Dust and damp must stay out of the face of a car gauge. Design the ring that closes the joint between its window and its housing; we need 20,000 a year.

Take the housing's front rim as zero height. The window's edge lies level with it and is 55.5 mm across. The housing's mouth is 55.9 mm and its rim reaches 58.8 mm. Flats on the parts cut 0.5 mm from the radius of the window's edge and of the rim at one place each. Inward, the window steps up at 52.8 mm diameter, with a 0.4 mm radius at the foot.

A metal bezel presses down from the front and is then fixed for good. Its underside lies 1.8 mm above the rim at 55.6 mm diameter, slopes down inward at 27°, and its skirt is 59.2 mm inside. Aim for 10 to 30% squeeze. Cabin air, -20 to 70 °C.

The squeeze has to last for years at cabin heat, so the ring is EPDM, compression moulded with its flat base at the parting.

It is 2 mm wide, from 53.6 to 57.6 mm diameter. That puts 0.95 mm on the window and 0.85 mm on the housing, and 0.45 mm on the window at its flat. The inner edge just clears the radius at the step's foot, so the step centres the ring without lifting it.

Free height is 2.3 mm against a gap of 1.8 mm, about a fifth of squeeze. The top corners have 0.9 mm radii, so the crown meets the sloping bezel on a narrow band and has room to spread. There is 0.8 mm of free space to the bezel's skirt for the bulge.

The ring closes the front joint only. The housing's back is open round its sockets and a button, so dust and damp can still reach the face from behind. To stop that, those openings need seals of their own; this ring stays as it is.

The part in OpenSCAD (millimetres):

```openscad
/* Seal. Ring with a rounded crown over the joint of lens and case, drawn unsqueezed in the middle of its gap.
The housing's front rim, zero height in the brief, is at z = 7.5 here.

It keeps dust and damp from the front only; the back is open at the sockets and the button. */

$fn = 96;

RIM_Z = 7.5;
SEAL_D = 55.6;
SEAL_W = 2;
SEAL_H = 2.3;
SEAL_SQUEEZE = 0.5;
SEAL_Z = RIM_Z - SEAL_SQUEEZE / 2;
CROWN_R = 0.9;

module seal_profile() {
    hull() {
        translate([-SEAL_W / 2, 0])
            square([SEAL_W, SEAL_H - CROWN_R]);
        for (side = [-1, 1])
            translate([side * (SEAL_W / 2 - CROWN_R), SEAL_H - CROWN_R])
                circle(r = CROWN_R);
    }
}

module seal() {
    translate([0, 0, SEAL_Z])
        rotate_extrude($fn = 240)
            translate([SEAL_D / 2, 0])
                seal_profile();
}

seal();
```
